An LCD has to be held behind the window of a small handheld instrument, squarely and at the right distance from its circuit board. The part that does this also shows as a light border round the display, against a dark grey front.

Take depths from the front of the board and positions from the display's centre. The case's inner face is at 5.45 mm and the back of the window at 6.75. Between them the case has an opening of 54.2 x 33.7 with 2.1 mm corners. Screw bosses leave 60 x 40.4 mm of room behind it.

The glass is 56 x 37, with a viewing area of 49.6 x 29. Its contact ledges, along the top and bottom edges, are 0.8 thick from the front. Two rubber contact strips, 1.6 wide and 4.25 tall when free, join them to the board at 17.3 above and below centre. They need 10 to 20% squeeze and push the glass forward all the time. Quantity: 2,000 a year.

The squeeze of the strips decides where the glass sits. With its front 4.45 mm from the board, 3.65 is left behind the ledges, so strips of 4.25 are squeezed by 14%, near the middle of the range.

The frame is moulded in white ABS, so the visible border needs no paint. It is a shallow box, 59 x 40 mm, that fills the 5.45 between board and case and so can't shift in depth. The glass lies in a 56.5 x 37.5 pocket, 0.25 clear each side, and the strips press it against a 1 mm front flange.

A rim of 54 x 33.5 rises through the case's opening with 0.1 mm clearance. It centres the display and ends at the window, so no dark gap shows. Its own opening matches the viewing area.

Pocket and outside both widen towards the board by 1° a side. That lets the part leave the mould and keeps the side walls an even 1.2 mm.

The part in build123d (millimetres):

```python
"""Display frame. z points to the window and counts from the case's parting plane, 7.25 mm behind the front of the board."""

from build123d import *

HALF_D = 15
FACE_WALL = 2.3
DRAFT = 1
FACE_IN = HALF_D - FACE_WALL
RECESS = 0.5
EMBOSS = 0.3
KEY_GAP = 0.05
PANEL_Z = HALF_D - RECESS
VIEW = (49.6, 29)
RIM = (54, 33.5)
RIM_R = 2
PANE_T = 0.5
GLASS = (56, 37)
BEZEL = (59, 40)
BEZEL_T = 1
GLASS_Z = FACE_IN - BEZEL_T
SWITCH_H = 7.5
BOARD_FRONT = PANEL_Z + EMBOSS - KEY_GAP - SWITCH_H
CUT = Mode.SUBTRACT


def level(z):
    return Plane.XY.offset(z)


def glass_pocket():
    with BuildPart() as pocket:
        with BuildSketch(level(GLASS_Z)):
            Rectangle(GLASS[0] + 0.5, GLASS[1] + 0.5)
        extrude(amount=BOARD_FRONT - GLASS_Z, taper=-DRAFT)
    return pocket.part


with BuildPart() as frame:
    with BuildSketch(level(BOARD_FRONT)):
        RectangleRounded(*BEZEL, 1)
    extrude(amount=FACE_IN - BOARD_FRONT, taper=DRAFT)
    with BuildSketch(level(FACE_IN)):  # the rim behind the window
        RectangleRounded(*RIM, RIM_R)
    extrude(amount=PANEL_Z - PANE_T - FACE_IN)
    add(glass_pocket(), mode=CUT)
    with BuildSketch(level(GLASS_Z)):
        RectangleRounded(*VIEW, 1)
    extrude(amount=HALF_D - GLASS_Z, mode=CUT)

result = frame.part
```
